This piece joins a robot's shoulder housing to its upper arm tube. Take the middle of the seam as z = 0, with the tube on the plus side.

The housing ends in a lip, Ø123 outside and Ø96 inside, with its face at z = 1. It has 18 radial V cavities with flanks at 30° to the seam plane, 1.4 mm below z = 0; one is wider, with a 5 mm floor. A two-part clamp pulls on a 30° flank that runs from Ø124.4 at z = 1.85 to Ø118 at z = 3.7. The clamp reaches z = 5.5 and Ø148. A rubber ring over it ends at z = 7, flush with the Ø151 housing.

The tube starts at z = 42, Ø108 outside, bored Ø101 for 13 mm, and is never taken off. Wires with plugs pass through the middle. A collision bends the joint with 730 N m. We need 4,000 a year, for indoor use.

The seam and the tube differ by 43 mm in diameter, so the piece is a cone: Ø151 up to z = 12, then down to Ø108 at z = 30. I turn it from thick 6061-T6 tube, which welds to the arm tube. A 12 mm spigot, 0.09 mm under the bore, centres the tube and backs the butt weld.

Eighteen milled teeth enter the cavities. Their root face stands at z = 1.2, 0.2 mm clear of the housing's, so only the flanks bear. The wide tooth has a 6 mm tip and sets the orientation. Behind the Ø123 lip, a 30° flank leads down to a Ø117 neck for the clamp.

The neck is the thinnest ring there, 5.5 mm thick. At 730 N m its most loaded side carries about 75 N per mm of rim, or 14 MPa. The clamp pulls 4.5 mm outside the middle of the neck's wall, and that bends the wall with up to 75 × 4.5 × 6 / 5.5² = 67 MPa more. Together that is about 80 MPa, a third of the 240 MPa at which 6061-T6 yields. The bore narrows from Ø106 to Ø94, which leaves plenty of room for the plugs. The teeth are best cut after welding, so that they stay true to the tube.

The part in CadQuery (millimetres):

```python
"""Shoulder flare."""

import math
import cadquery as cq

r, end, back = 75.5, 7.3, 6
lip_r, bore_r, port_bore_r, teeth = 61.5, 53, 48, 18  # clamped seam
SLIP = 0.015
LEAD_IN = 0.5
BAND = 1.5
FLANK = 30
LIP = 2.25
LIP_DEPTH = 3
TOOTH_ROOT = 1.2
TOOTH_TIP = -0.8
TOOTH_FLAT = 2
KEY_TOOTH_FLAT = 6
NECK = LIP + LIP_DEPTH * math.tan(math.radians(FLANK))
UPPER_R = 54
UPPER_WALL = 4
FLARE_LENGTH = 42
FLARE_RIM = 12
FLARE_CONE = 30
TUBE_SPIGOT = 12
TUBE_SEAT = 0.5


def wedges():
    """The radial prisms of a face toothing, with 30 degree flanks; the first is wider and clocks the seam."""
    top = TOOTH_ROOT + 0.2
    spread = (top - TOOTH_TIP) / math.tan(math.radians(FLANK))
    prisms = cq.Workplane("XY")
    for k in range(teeth):
        half = (TOOTH_FLAT if k else KEY_TOOTH_FLAT) / 2
        prism = (
            cq.Workplane("YZ", origin=(port_bore_r - 2, 0, 0))
            .polyline([(-half - spread, top), (-half, TOOTH_TIP), (half, TOOTH_TIP), (half + spread, top)])
            .close()
            .extrude(lip_r - port_bore_r + 3)
            .rotate((0, 0, 0), (0, 0, 1), 360 * k / teeth)
        )
        prisms = prisms.union(prism) if k else prism
    return prisms


spigot = UPPER_R - UPPER_WALL + TUBE_SEAT - 3 * SLIP
inner = UPPER_R - UPPER_WALL - 3
tip = FLARE_LENGTH + TUBE_SPIGOT

profile = [
    # From the bore round the lip of a toothed flange to the top of its neck
    (bore_r, TOOTH_ROOT),
    (lip_r, TOOTH_ROOT),
    (lip_r, LIP),
    (lip_r - LIP_DEPTH, NECK),
    (lip_r - LIP_DEPTH, back),
    (r - BAND, back),
    (r - BAND, end),
    (r - 0.3, end),
    (r, end + 0.3),
    (r, FLARE_RIM),
    (UPPER_R, FLARE_CONE),
    # From the butt with the tube round the spigot that centres it and backs the weld
    (UPPER_R, FLARE_LENGTH),
    (spigot, FLARE_LENGTH),
    (spigot, tip - LEAD_IN),
    (spigot - LEAD_IN, tip),
    (inner + LEAD_IN, tip),
    (inner, tip - LEAD_IN),
    (inner, 24),
    (bore_r, 12),
]


def rim(radius, z):
    """Picks the circular edge of this radius at this height."""
    return lambda e: e.geomType() == "CIRCLE" and abs(e.radius() - radius) < 0.01 and abs(e.Center().z - z) < 0.01


flare = (
    cq.Workplane("XZ")
    .polyline(profile)
    .close()
    .revolve(360, (0, 0, 0), (0, 1, 0))
    .edges()
    .filter(rim(r, FLARE_RIM))
    .fillet(3)
    .edges()
    .filter(rim(UPPER_R, FLARE_CONE))
    .fillet(10)
)

toothing = (
    cq.Workplane("XY", origin=(0, 0, TOOTH_TIP - 1))
    .circle(lip_r)
    .circle(bore_r)
    .extrude(TOOTH_ROOT - TOOTH_TIP + 1)
    .intersect(wedges())
)

result = flare.union(toothing)
```
